The turning head of a small robot is driven by a hobby servo. This part carries that servo out in front of the robot's upper frame.

Datum: the robot's centre line, at the frame's upper face; the front is −y.
- Frame: three M3 holes at y = −41, x = 0 and ±10.5. The part lies on top of the frame.
- Servo: shaft upward at (0, −72). The case is 22.5 by 12 mm with its long side along y, and the shaft is 6 mm from the front end. It hangs by a flange 32.2 mm long, with screw holes 28 mm apart.
- The servo is lowered in with its flat lead attached. The lead leaves the front end of the case, near the base.
- A knock of 20 N may push the head backward, 37.5 mm above the frame.
- One per robot, 500 a year. Indoor use.

A flat bracket is enough, since the servo hangs by its flange: 5 mm acrylic, laser-cut. It tapers from 31 mm at the rear edge to 23 mm at the nose.

The window has 0.3 mm of play in all. That leaves no room for the lead at the case's front end, so the nose is open: a fork with a 9 mm gap. Two hooks remain, which hold the servo's front corners and carry its front flange.

At the rear, a 1.6 mm pilot is drilled for the servo's own tapping screw. The window's edge is only 1.8 mm from that hole, so it must be drilled and not forced.

The knock gives 20 N × 35 mm = 0.7 N m about the plate's middle. At the window's rear end, the two bars beside it are together 15.3 mm wide and see 11 MPa. The single flange screw is the weaker point, and how it holds under a knock has to be tested.

The part in CadQuery (millimetres):

```python
"""Head mount."""

import cadquery as cq

T = 5
PLAY = 0.3  # between cut faces, and round a bought part
SCREW_HOLE = 3.6  # clears M3, and is wide enough for the laser
FLANGE_PILOT = 1.6  # drilled for the 2 mm tapping screw of a servo's flange
SERVO_L = 22.5
SERVO_W = 12
SERVO_END = 6  # shaft to the nearer end
SERVO_MID = SERVO_L / 2 - SERVO_END
FLANGE_PITCH = 28
BOLT_PITCH = 10.5
HEAD_Y, MOUNT_BOLT_Y, MOUNT_W, MOUNT_NOSE_W, MOUNT_NOSE, MOUNT_HOOK = 72, 41, 31, 23, 10, 1.5


def servo_window():
    """Takes the case of a 9 g servo whose shaft is at the origin."""
    return cq.Workplane("XY").center(SERVO_MID, 0).rect(SERVO_L + PLAY, SERVO_W + PLAY).extrude(T)


MOUNT_SCREWS = [(k * BOLT_PITCH, -MOUNT_BOLT_Y) for k in (-1, 0, 1)]

back, nose = T - MOUNT_BOLT_Y, -HEAD_Y - MOUNT_NOSE
mount = (
    cq.Workplane("XY")
    .polyline([(-MOUNT_NOSE_W / 2, nose), (MOUNT_NOSE_W / 2, nose), (MOUNT_W / 2, back), (-MOUNT_W / 2, back)])
    .close()
    .extrude(T)
    .edges("|Z")
    .fillet(3)
    .cut(servo_window().rotate((0, 0, 0), (0, 0, 1), 90).translate((0, -HEAD_Y, 0)))
)

# a fork, whose hooks hold the servo's front corners
mount = mount.cut(
    cq.Workplane("XY").center(0, nose).rect(SERVO_W - 2 * MOUNT_HOOK, MOUNT_NOSE).extrude(T)
)

mount = (
    mount.faces(">Z")
    .workplane(origin=(0, 0, T))
    .pushPoints(MOUNT_SCREWS)
    .hole(SCREW_HOLE)
    .pushPoints([(0, SERVO_MID + FLANGE_PITCH / 2 - HEAD_Y)])
    .hole(FLANGE_PILOT)
)

result = mount
```
